Three fork sensors along a linear axis tell the controller where the carriage is. This part rides on the carriage and breaks their beams.

Datum: the carriage's side face, midway between two M5 threads that lie 50 apart along the travel.

- The face is 90 long and reaches from 11 below to 17 above the datum.
- Each fork's slot is 5 wide, from 4.8 to 9.8 out from the face, open upward, from 16 to 25 below the datum.
- At least 1.5 clear on each side of the slot at 500 mm/s.
- The two nearest sensors stand 26 apart; only one may be covered at a time.
- The base's side wall lies 0.5 out from the face, from 17 below the datum downward.
- 1,000 a year, dry indoor air.

The flag carries no load, so it is laser-cut from 0.8 mm DC01 sheet, bent, and zinc plated against rust.

A strip 70 x 13 lies on the carriage's face with two 5.5 holes for the M5 screws. From its middle a tab steps outward about 7 below the datum, still beside the carriage, and then hangs down outside the base's wall.

The tab lies 7.0 to 7.8 out from the face, so the slot leaves it 2.2 inside and 2.0 outside. It ends 23 below the datum: 7 mm deep in the fork and 2 above its bottom.

The tab is 15 wide. With sensors 26 apart, 11 mm of travel lies between leaving one beam and reaching the next. Reliefs 1 wide beside the tab keep the first bend from tearing the strip.

CAD program (CadQuery, mm):

```python
"""Sensor flag. Origin: the face on the carriage, between the screws; Y is up, Z points away from the carriage.

Heights (_Z) are counted from the base's underside, 61 below the origin.
"""

import cadquery as cq

CLEAR = {3: 3.4, 4: 4.5, 5: 5.5, 6: 6.6}
FLAG_HOLES = 50
FLAG_HOLE_Z = 61
FLAG_T, FLAG_L, FLAG_Z0, FLAG_Z1, FLAG_CORNER_R, FLAG_R = 0.8, 70, 55, 68, 1, 0.5
TAB_W, TAB_OUT, TAB_Z0, TAB_Z1, TAB_RELIEF = 15, 7.8, 38, 54, 1


def corners(*points):
    first, second = (cq.selectors.NearestToPointSelector((0, y, z)) for y, z in points)
    return first + second


z0, z1, knee, tip = (z - FLAG_HOLE_Z for z in (FLAG_Z0, FLAG_Z1, TAB_Z1, TAB_Z0))

# bend reliefs
reliefs = (
    cq.Workplane("XY", origin=(0, z0, 0))
    .rarray(TAB_W + TAB_RELIEF, 1, 2, 1)
    .rect(TAB_RELIEF, 2 * TAB_RELIEF)
    .extrude(FLAG_T)
)
holes = cq.Workplane("XY").rarray(FLAG_HOLES, 1, 2, 1).circle(CLEAR[5] / 2).extrude(FLAG_T)
flag = (
    cq.Workplane("XY", origin=(0, z0, 0))
    .box(FLAG_L, z1 - z0, FLAG_T, centered=(True, False, False))
    .edges("|Z")
    .fillet(FLAG_CORNER_R)
    .cut(reliefs)
    .cut(holes)
)

outer = [(knee - FLAG_T, 0), (knee, TAB_OUT)]
inner = [(knee, FLAG_T), (knee - FLAG_T, TAB_OUT - FLAG_T)]
tab = (
    cq.Workplane("YZ")
    .polyline([outer[0], (z0, 0), (z0, FLAG_T), inner[0], outer[1], (tip, TAB_OUT), (tip, TAB_OUT - FLAG_T), inner[1]])
    .close()
    .extrude(TAB_W / 2, both=True)
    .edges(corners(*inner))
    .fillet(FLAG_R)
    .edges(corners(*outer))
    .fillet(FLAG_R + FLAG_T)
)

result = flag.union(tab)
```
